This is the frame of a folding toy quadcopter. Datum in mm: x from the middle, y toward the tail, z up from the ground.

- Rear arms: trunnions 7.2 dia, 3.2 high, from z 18.2, at (±18.5, 43.5). They swing 102° between pillars at (±16.9, 52.9) and (±17.3, 35.6), where the belly cover also fixes, at z 10.5. Posts on the belly cover bear their lower ends.
- Belly cover: two more screws at (±8.8, −28.5), z 10.5.
- Front arms: 5.6 bores at (±19.6, −25.7), underside z 32.7.
- Battery: 23.6 wide, z 7.2 to 18.2, y −20 to the tail.
- Flight board: underside z 22.4, holes (±8.8, −14), (±8.8, 15). Its battery plug hangs down to the battery, x 2 to 10, y −23.6 to −16.
- Power button: a 1.9 mm stem rises to the flight board at (0, −26.5).
- Video board: z 34.9, holes (±10.6, −53).
- Rear cover: bosses at (±7.5, 35), z 34. Its detent fingers, 4.7 x 1.6 mm at z 19.4, hang down to the rear arms' roots at (±13, 43.5).
- Front cover: bosses at (±17.6, −37.8), (±18.7, −17.7), z 32.5.
- Camera: 3 mm pins, axis y −50.5, z 21.3; top at z 27.2 when level. Its bracket, top at z 31.5, takes screws from above at (0, −60.2), (±9, −37).
- Nose trim: tabs 4 x 1 mm at (±18.6, −58.3), down to z 31.6.

A rotor 65 mm from its hinge may take 10 N, down or sideways. Cooling air must reach the flight board. We need 200,000 a year.

Two levels of arms ask for two floors. A 1 mm deck with its underside at z 18.4 roofs the battery, and a shoulder floor with its top at z 32.5 carries the front arms. Tub walls join them, so one ABS moulding holds everything.

The rear hinges take 10 N x 65 mm = 0.65 N m. Each trunnion therefore turns in a collar 3 mm high, bored 7.4, and a rim stiffens the deck from the collar toward both stop pillars. Webs tie those pillars to the tub's wall against the sideways push. In front, 5.45 mm posts enter the arms' bores.

Standoffs set the boards' heights. The deck's slots over the battery let hardly any air up to the flight board, because the battery's top leaves only 0.2 mm under them. The board's air therefore comes through a further slot of 10 x 2 mm on each side, at x ±15.2, y 3 to 13, outside the tub's wall, where the deck's underside is open. Two hanging fingers close the camera's bearings from above.

The step between the floors leans 3°, because the mould's halves slide shut on each other there. Coves of 0.5 mm ease the long corners where the walls meet the floors.

The part in FreeCAD (millimetres):

```python
"""Chassis."""

import math
import FreeCAD as App
import Part
from FreeCAD import Vector

WALL = 1.0
DRAFT = 1.0
LOW_DRAFT = 0.6  # ribs, bores and the chassis
SHUT_OFF = 3  # edges at which the mould's halves slide shut on each other
COVE = 0.5  # radius of the inside corners between walls
PLAY = 0.2
SMALL, LARGE = 1.4, 1.7  # thread-forming screws
PILOT = {SMALL: 1.1, LARGE: 1.35}
PILOT_DEPTH = 5.6
CLEAR = {SMALL: 1.6, LARGE: 1.9}
BOSS = {SMALL: 3.2, LARGE: 3.6}
WELL = {SMALL: 2.9, LARGE: 3.6}


class Arm:
    def __init__(self, name, x, y, z, sweep, straight, fold, trunnion):
        self.name = name
        self.x, self.y, self.z = x, y, z
        self.sweep, self.straight, self.fold = sweep, straight, fold
        self.trunnion = trunnion


FRONT = Arm("front", 75, -64, 28.4, 28.5, 53, 117, 1.7)
REAR = Arm("rear", 80, 64, 6.4, -12, 50.5, 102, 3.2)
LEFT, RIGHT = -1, 1
ARM_HALF = 4.8
NECK_R = 17
NECK_ANGLE = 55
ROOT_LOW, ROOT_TOP = 4.3, 11.8
TRUNNION_D, PIVOT_BORE, PIVOT_PLAY, POST_H = 7.2, 5.6, 0.15, 2.5  # hollow pivot, wide enough for the motor's plug
DETENT_R = 4.8
STOP_ANGLE = {"front": (25, 35), "rear": (35, 35)}  # where the neck meets the screw bosses, open and folded
SPLIT_Z = REAR.z + ROOT_LOW - PLAY
DECK_LOW = REAR.z + ROOT_TOP + PLAY
DECK_Z = DECK_LOW + WALL
FLOOR_Z = FRONT.z + ROOT_LOW - PLAY
FLOOR_LOW = FLOOR_Z - WALL
TUB_HALF, TUB_FRONT, TAIL_Y, STEP_Y, BAY_HALF = 13.6, -34.5, 55.6, -12.6, 12.3  # the lower hull
CHEEK_CORNER = (22.9, -57.6)
SHOULDER = (25.5, -23.4)
WAIST = (18.2, STEP_Y)
LUG_X = 23.5
LUG_PLAN = [(16, 26.5), (LUG_X, 40.5, 2), (LUG_X, TAIL_Y, 3)]
EYE_TOP, EYE_HALF = DECK_LOW + REAR.trunnion - PLAY, 3  # collar of the rear hinge
WELLS, WELL_TOP = [(-7.5, 35), (7.5, 35)], 34  # screws of the rear cover
STEP_EDGE = [(STEP_Y + 0.3, DECK_Z), (STEP_Y + 0.3 - (FLOOR_Z - DECK_Z) * math.tan(math.radians(SHUT_OFF)), FLOOR_Z)]  # from deck to shoulders
BELLY_SCREWS = [(-8.8, -28.5), (8.8, -28.5)]
TRIM_HALF = 14.6
TRIM_FOOT = -65.6
LAMP = (18.6, 36)
LAMP_EDGE = 21.9
TAB_W = 4
TILT_Y = -50.5
TILT_Z = 21.3
CAM_HIGH = 5.9
CAM_FACE = 6.5
BEZEL_T = 1.2
CAM_PIN_D = 3
CAM_PIN_END = 11.7
CHEEK_IN = 10.1
BRACKET_SCREWS = [(0, -60.2), (-9, -37), (9, -37)]
FLIGHT_Z = DECK_Z + 3
FLIGHT_SCREWS = [(-8.8, -14), (8.8, -14), (-8.8, 15), (8.8, 15)]
VIDEO_Z = FLOOR_Z + 2.4
VIDEO_SCREWS = [(-10.6, -53), (10.6, -53)]
BUTTON = (0, -26.5)
STEM_TIP_D = 1.9
FLIGHT_PROPS = [(-6.2, -30.8), (6.2, -30.8), (0, 28.6)]  # take the push on the plugs
PACK_HALF = 11.2
PACK_FRONT = -20
POWER_X = 6
POWER_W = 8
PLUG_T = 3.6


def lean(height, draft=DRAFT):
    return abs(height) * math.tan(math.radians(draft))


def polar(r, angle, centre=(0, 0)):
    return (centre[0] + r * math.cos(math.radians(angle)), centre[1] + r * math.sin(math.radians(angle)))


def both_sides(half):
    """A symmetric outline from its right half, which runs from front to back."""
    return [*half, *((-p[0], *p[1:]) for p in reversed(half) if p[0])]


def oblong(x0, x1, y0, y1, *radius):
    x0, x1 = sorted((x0, x1))
    y0, y1 = sorted((y0, y1))
    return [(x0, y0, *radius), (x1, y0, *radius), (x1, y1, *radius), (x0, y1, *radius)]


def outline(points, z, inset=0.0):
    """A wire at the height z from corners (x, y) or (x, y, radius), moved inward by inset."""
    if sum(p[0] * q[1] - q[0] * p[1] for p, q in zip(points, [*points[1:], points[0]])) < 0:
        points = points[::-1]
    spots, corners = [Vector(p[0], p[1], z) for p in points], []
    for before, here, after in zip([spots[-1], *spots], spots, [*spots[1:], spots[0]]):
        a, b = (Vector(0, 0, 1).cross(way.normalize()) for way in (here - before, after - here))
        corners.append((here + (a + b) * (inset / (1 + a.dot(b))), math.copysign(1, a.cross(b).z)))
    bends = []  # start, middle and end of each corner's arc
    for i, (point, (corner, convex)) in enumerate(zip(points, corners)):
        if len(point) > 2:
            radius = max(point[2] - inset * convex, 0.15)
            back = (corners[i - 1][0] - corner).normalize()
            ahead = (corners[(i + 1) % len(corners)][0] - corner).normalize()
            half = back.getAngle(ahead) / 2
            length = radius / math.tan(half)
            middle = corner + (back + ahead).normalize() * (radius / math.sin(half) - radius)
            bends.append((corner + back * length, middle, corner + ahead * length))
        else:
            bends.append((corner, None, corner))
    edges = []
    for (start, middle, end), following in zip(bends, [*bends[1:], bends[0]]):
        if middle is not None:
            edges.append(Part.Arc(start, middle, end).toShape())
        edges.append(Part.LineSegment(end, following[0]).toShape())
    return Part.Wire(edges)


def slab(points, z0, z1, draft=0.0, inset=0.0):
    """Extrudes an outline from z0 to z1; its walls lean in by the draft."""
    start = outline(points, z0, inset)
    if draft:
        return Part.makeLoft([start, outline(points, z1, inset + lean(z1 - z0, draft))], True, True)
    return Part.Face(start).extrude(Vector(0, 0, z1 - z0))


def post(at, z0, z1, d, draft=DRAFT):
    """A round boss or bore with its root at z0 and the diameter d at z1."""
    root, way = Vector(at[0], at[1], z0), Vector(0, 0, math.copysign(1, z1 - z0))
    height = abs(z1 - z0)
    if draft:
        return Part.makeCone(d / 2 + lean(height, draft), d / 2, height, root, way)
    return Part.makeCylinder(d / 2, height, root, way)


def hole(at, z0, z1, d):
    return post(at, z0, z1, d, 0)


def lead_in(at, z, way, d, size=0.3):
    """The chamfer at the mouth of a bore that runs from z in the direction way."""
    return post(at, z, z + way * size, d, 45)


def pilot(at, z, depth, screw):
    return hole(at, z, z + depth, PILOT[screw]).fuse(lead_in(at, z, math.copysign(1, depth), PILOT[screw], 0.2))


def pivot_post(at, z):
    """The post on which an arm's root turns."""
    stem = post(at, z, z + POST_H - 0.4, PIVOT_BORE - PIVOT_PLAY, 0)
    tip = post(at, z + POST_H - 0.4, z + POST_H, PIVOT_BORE - PIVOT_PLAY - 0.8, 45)
    return stem.fuse(tip).cut(hole(at, z + 0.2, z + POST_H, PIVOT_BORE - PIVOT_PLAY - 2.4))


def edges_at(part, z, keep):
    """The edges that lie level at the height z, and whose middle is to be kept."""
    found = []
    for e in part.Edges:
        first, last = e.ParameterRange
        spots = [e.valueAt(first + t * (last - first)) for t in (0, 0.5, 1)]
        if all(abs(p.z - z) < 0.001 for p in spots) and keep(spots[1]):
            found.append(e)
    return found


def hand(arm, side):
    """1 for the arms whose rotors turn anticlockwise; the others are their mirror images."""
    return side if arm.y > 0 else -side


def arm_place(arm, side):
    return App.Placement(Vector(side * arm.x, arm.y, arm.z), App.Rotation(Vector(0, 0, 1), arm.sweep if side == LEFT else 180 - arm.sweep))


def on_neck(arm, angle, out=0.0):
    """A point of the curved neck, out from its centre line."""
    return polar(NECK_R + out, angle - 90, (arm.straight, NECK_R))


def on_arm(arm, side, x, y):
    return arm_place(arm, side).multVec(Vector(x, y * hand(arm, side), 0))


def pivot(arm, side):
    point = on_arm(arm, side, *on_neck(arm, NECK_ANGLE))
    return (point.x, point.y)


def beside_neck(arm, side, folded, angle, gap):
    """A point beside the edge of the neck that leads into the open or the folded position."""
    point = on_arm(arm, side, *on_neck(arm, angle, (ARM_HALF + gap) * (-1 if folded else 1)))
    centre = Vector(*pivot(arm, side), point.z)
    turn = App.Rotation(Vector(0, 0, 1), -hand(arm, side) * arm.fold * folded)
    point = centre + turn.multVec(point - centre)
    return (point.x, point.y)


def stop_bosses(arm):
    """Two screw bosses flank each root and are its hard stops."""
    return [beside_neck(arm, side, folded, STOP_ANGLE[arm.name][folded], BOSS[LARGE] / 2 - 0.04) for side in (LEFT, RIGHT) for folded in (0, 1)]


FLOOR_PLAN = [(0, TRIM_FOOT - 0.3), (TRIM_HALF - 0.3, TRIM_FOOT + 0.3), (TRIM_HALF + 0.9, -62), (LAMP_EDGE - 0.3, -62, 1), CHEEK_CORNER, (*SHOULDER, 1.5),
              (WAIST[0] + 0.2, STEP_Y - 0.3)]
DECK_PLAN = [(WAIST[0] - 0.2, STEP_Y + 0.3), (17.2, 28.9), *LUG_PLAN[1:]]
TUB_PLAN = both_sides([(TUB_HALF, TUB_FRONT, 2.5), (TUB_HALF, TAIL_Y)])
DECK_VENTS = [(9.5, -10.5, -0.5), (9.5, 2, 11.5), (9.5, 18.5, 26.5), (7, 41, 52)]  # slots over the battery, which all but closes them: half width, from, to
SIDE_VENTS = [oblong(side * 14.2, side * 16.2, 3, 13, 0.8) for side in (LEFT, RIGHT)]  # the flight board's air, from outside the tub's wall
CAMERA_HOLE = oblong(-3.8, 3.8, -39.6, TUB_FRONT - 1, 0.8)
VIDEO_VENT = oblong(-6, 6, -53, -42.5, 2)


def tub_room(inset=0.0):
    """The room over the deck, between the walls that carry the shoulders."""
    return slab(both_sides([(TUB_HALF, TUB_FRONT, 2.5), (TUB_HALF, 70)]), FLOOR_Z, DECK_Z, LOW_DRAFT, inset)


CAM_RIM = CAM_FACE - BEZEL_T

chassis = slab(TUB_PLAN, FLOOR_Z, SPLIT_Z, LOW_DRAFT)
chassis = chassis.fuse(slab(both_sides(FLOOR_PLAN), FLOOR_LOW, FLOOR_Z)).removeSplitter()
step = [Vector(-30, y, z) for y, z in (*STEP_EDGE, (70, FLOOR_Z), (70, DECK_Z))]
chassis = chassis.cut(Part.Face(Part.makePolygon([*step, step[0]])).extrude(Vector(60, 0, 0))).removeSplitter()
chassis = chassis.fuse(slab(both_sides(DECK_PLAN), DECK_LOW, DECK_Z)).removeSplitter()
chassis = chassis.cut(tub_room(WALL + 0.1)).removeSplitter()
bay = slab(both_sides([(BAY_HALF + 0.05, TUB_FRONT + 1.3, 1.3), (BAY_HALF + 0.05, 70)]), SPLIT_Z, DECK_LOW, LOW_DRAFT)  # battery bay
chassis = chassis.cut(bay).removeSplitter()


# Coves where the tub's walls meet the shoulders' floor, and the deck from above and from below
def on_tub(p):
    return abs(p.x) < TUB_HALF + 0.1 and TUB_FRONT - 0.1 < p.y < TAIL_Y - 1


chassis = chassis.makeFillet(COVE, edges_at(chassis, FLOOR_LOW, on_tub))
chassis = chassis.makeFillet(COVE, edges_at(chassis, DECK_Z, lambda p: abs(p.x) < TUB_HALF - WALL and p.y < STEP_Y))
chassis = chassis.makeFillet(COVE, edges_at(chassis, DECK_LOW, on_tub))


def lip_edge(y):
    """Where the lips' outer face stands inside the deck's edge."""
    (x0, y0), (x1, y1) = DECK_PLAN[:2]
    return x0 + (x1 - x0) * (y - y0) / (y1 - y0) - WALL - 0.15


for side in (LEFT, RIGHT):
    # Rear hinge: a collar bears the trunnion, and a rim on the deck runs from it toward both screw bosses. The rear cover's detent finger comes through the deck.
    x, y = pivot(REAR, side)
    chassis = chassis.fuse(post((x, y), DECK_Z, EYE_TOP, TRUNNION_D + PLAY + 2.4))
    chassis = chassis.fuse(slab(oblong(x, side * LUG_X, y - EYE_HALF, y + EYE_HALF), DECK_Z, EYE_TOP, DRAFT))
    rim = [(18.3, 33.4), (LUG_X - 1.12, 41), (LUG_X - 1.12, 53), (LUG_X - 2.3, 53), (LUG_X - 2.3, 41.3), (17.3, 34)]
    chassis = chassis.fuse(slab([(side * u, v) for u, v in rim], DECK_Z, EYE_TOP, DRAFT)).removeSplitter()
    chassis = chassis.cut(hole((x, y), DECK_LOW, EYE_TOP, TRUNNION_D + PLAY))
    chassis = chassis.cut(lead_in((x, y), DECK_LOW, 1, TRUNNION_D + PLAY, 0.3))
    chassis = chassis.cut(slab(oblong(side * 11, side * 15, y - 4, y + 4), SPLIT_Z, DECK_LOW, LOW_DRAFT))
    chassis = chassis.cut(slab(oblong(side * (PACK_HALF + 0.1), x - side * (DETENT_R - 0.18), y - 2.7, y + 2.7), DECK_LOW, EYE_TOP))
    chassis = chassis.fuse(pivot_post(pivot(FRONT, side), FLOOR_Z))
    # Lips that locate the two top covers
    for y0, y1 in ((-8, 2), (14, 24)):
        lip = [(side * lip_edge(y0), y0), (side * lip_edge(y1), y1), (side * (lip_edge(y1) - WALL), y1), (side * (lip_edge(y0) - WALL), y0)]
        chassis = chassis.fuse(slab(lip, DECK_Z, DECK_Z + 1.3, 5))
    lip = [(side * u, v) for u, v in ((21.9, -54), (22.5, -46), (21.5, -46), (20.9, -54))]
    chassis = chassis.fuse(slab(lip, FLOOR_Z, FLOOR_Z + 1.3, 5))
    chassis = chassis.cut(slab(oblong(side * (LAMP[0] - TAB_W / 2 - 0.1), side * (LAMP[0] + TAB_W / 2 + 0.1), CHEEK_CORNER[1] - 1.3, CHEEK_CORNER[1] - 0.1),
                               FLOOR_LOW, FLOOR_Z))
    # Fingers that close the camera's bearings
    chassis = chassis.fuse(slab(oblong(side * (CHEEK_IN + 0.1), side * (CAM_PIN_END + 0.1), TILT_Y - CAM_PIN_D / 2, TILT_Y + CAM_PIN_D / 2), FLOOR_LOW,
                                TILT_Z + CAM_PIN_D / 2 + 0.1, LOW_DRAFT)).removeSplitter()
chassis = chassis.fuse(slab(oblong(-6, 6, TILT_Y - CAM_RIM, TILT_Y - CAM_RIM + 1.1), FLOOR_LOW, TILT_Z + CAM_HIGH - 0.03, LOW_DRAFT))  # the camera stops level on this rib
for x, y in stop_bosses(REAR):
    chassis = chassis.fuse(post((x, y), DECK_LOW, SPLIT_Z, BOSS[LARGE]))
    chassis = chassis.fuse(slab(oblong(math.copysign(TUB_HALF - 0.7, x), x, y - 0.55, y + 0.55), DECK_LOW, SPLIT_Z + 0.3, LOW_DRAFT)).removeSplitter()
    chassis = chassis.cut(pilot((x, y), SPLIT_Z, PILOT_DEPTH, LARGE))
for at in BELLY_SCREWS:
    chassis = chassis.fuse(post(at, DECK_LOW, SPLIT_Z, BOSS[LARGE])).removeSplitter()
    chassis = chassis.cut(pilot(at, SPLIT_Z, PILOT_DEPTH, LARGE))
for at in stop_bosses(FRONT):
    chassis = chassis.cut(hole(at, FLOOR_LOW, FLOOR_Z, CLEAR[LARGE]))
for at in BRACKET_SCREWS:
    chassis = chassis.cut(hole(at, FLOOR_LOW, FLOOR_Z, CLEAR[SMALL]))
for at in WELLS:
    chassis = chassis.fuse(post(at, DECK_Z, WELL_TOP, WELL[LARGE] + 2 * WALL))
    chassis = chassis.cut(post(at, DECK_LOW, WELL_TOP - WALL, WELL[LARGE]))
    chassis = chassis.cut(hole(at, DECK_LOW, WELL_TOP, CLEAR[LARGE]))
for places, low, top in ((FLIGHT_SCREWS, DECK_Z, FLIGHT_Z), (VIDEO_SCREWS, FLOOR_Z, VIDEO_Z)):
    for at in places:
        chassis = chassis.fuse(post(at, low, top, BOSS[SMALL]))
        chassis = chassis.cut(pilot(at, top, low - WALL - top, SMALL))
for opening in (CAMERA_HOLE, VIDEO_VENT):
    chassis = chassis.cut(slab(opening, FLOOR_LOW, FLOOR_Z))
chassis = chassis.cut(slab(oblong(POWER_X - POWER_W / 2, POWER_X + POWER_W / 2, PACK_FRONT - PLUG_T, PACK_FRONT + 4.2), DECK_LOW, DECK_Z, inset=-PLAY))
chassis = chassis.cut(hole(BUTTON, DECK_LOW, DECK_Z, STEM_TIP_D + 0.3))
for at in FLIGHT_PROPS:
    chassis = chassis.fuse(post(at, DECK_Z, FLIGHT_Z, 1.6))
for half, y0, y1 in DECK_VENTS:
    chassis = chassis.cut(slab(oblong(-half, half, y0, y1, 2), DECK_LOW, DECK_Z))
for opening in SIDE_VENTS:
    chassis = chassis.cut(slab(opening, DECK_LOW, DECK_Z))

result = chassis.removeSplitter()
Part.show(result)
```
